A servo's gear train has compound gears, each a small pinion pressed into a larger wheel and running free on a fixed, hardened 1.5 mm pin. Please design the pinion of the third one.

Zero is the shoulder where the wheel stops. Below it, the wheel offers a 3 mm bore, 2.6 mm long, and this joint carries 0.085 N m at stall. Above it, the pinion drives a 30-tooth wheel at 3:1: module 0.3, 20°, profile shift -0.4, centres 6 mm apart, teeth from 1.7 to 3.2 mm. A thrust shim limits the height to 3.35 mm. The tooth force at stall is 50 N. Play on the pin shows up at the output, so keep it near 0.01 mm.

The gears are greased. Our grinder takes no bore under 3 mm. 2,000 a year.

At 3:1 against 30 teeth the pinion has 10. A shift of +0.4 balances the wheel's -0.4, keeps the 6 mm centres and removes nearly all the undercut.

On a 1.5 mm face, 50 N gives about 1,800 MPa by Hertz. That calls for 16MnCr5, case-hardened to 60 HRC.

The blank is turned and hobbed along its full length. Below the shoulder the teeth are ground down to a 3.02 mm stub, 2.6 mm long, which is pressed into the wheel. The free teeth are 3.2 mm long so that they reach the far edge of the driven wheel. A nose 0.1 mm high takes the thrust, leaving 0.05 mm of end float.

The running bore is 1.51 mm. It is too small to grind, so it is broached before hardening and lapped to a gauge once the wheel is on. Between bore and tooth root there is 0.49 mm of steel.

The part in CadQuery (millimetres):

```python
"""Third pinion."""

import math
import cadquery as cq

EDGE = 0.3
MODULE, PRESSURE_ANGLE = 0.3, 20  # the first four meshes would be finer, but this is the finest hob
TEETH, SHIFT, TOPPED = 10, 0.4, 0.03
THINNED = 0.01  # the last two meshes are cut close: their backlash counts most at the output
TIP_D = MODULE * (TEETH + 2 + 2 * SHIFT) - TOPPED
PIN_D = 1.5
BORE, TIGHT, PLAY = 3, 0.02, 0.01
STUB, FACE = 2.6, 3.2
NOSE_D, NOSE_L = 2.4, 0.1
GEAR_EDGE = 0.2  # on stub and wheel's bore alike, and on the ends of the teeth that slide into mesh


def tooth_gap(z, length):
    """One involute gap of a spur gear, centred on +X."""
    pressure = math.radians(PRESSURE_ANGLE)
    pitch_r = MODULE * TEETH / 2
    base_r = pitch_r * math.cos(pressure)
    root_r = pitch_r - MODULE * (1.25 - SHIFT)
    outer_r = TIP_D / 2 + 0.005
    tooth = MODULE * (math.pi / 2 + 2 * SHIFT * math.tan(pressure)) - THINNED

    def flank(r, side):
        roll = math.acos(min(base_r / r, 1))
        half = math.pi / TEETH - tooth / 2 / pitch_r - (math.tan(pressure) - pressure) + math.tan(roll) - roll
        return r * math.cos(half), side * r * math.sin(half)

    start_r = max(base_r, root_r + 0.02)
    radii = [start_r + (outer_r - start_r) * (k / 5) ** 1.5 for k in range(6)]
    return (
        cq.Workplane("XY", origin=(0, 0, z))
        .moveTo(*flank(root_r, -1))
        .lineTo(*flank(start_r, -1))
        .spline([flank(r, -1) for r in radii[1:]], includeCurrent=True)
        .lineTo(outer_r + MODULE, 0)
        .lineTo(*flank(outer_r, 1))
        .spline([flank(r, 1) for r in radii[-2::-1]], includeCurrent=True)
        .lineTo(*flank(root_r, 1))
        .close()
        .extrude(length)
    )


part = (
    cq.Workplane("XY")
    .circle((BORE + TIGHT) / 2)
    .extrude(-STUB)
    .union(cq.Workplane("XY").circle(TIP_D / 2).extrude(FACE))
    .faces("<Z or >Z")
    .edges()
    .chamfer(GEAR_EDGE)
)

gap = tooth_gap(-STUB, STUB + FACE)
for k in range(TEETH):
    part = part.cut(gap.rotate((0, 0, 0), (0, 0, 1), (k + 0.5) * 360 / TEETH))

nose = cq.Workplane("XY", origin=(0, 0, FACE)).circle(NOSE_D / 2).extrude(NOSE_L)
part = part.union(nose).faces(">Z").workplane(origin=(0, 0, 0)).hole(PIN_D + PLAY)
part = part.faces("<Z").edges(cq.selectors.RadiusNthSelector(0)).chamfer(EDGE)

result = part
```
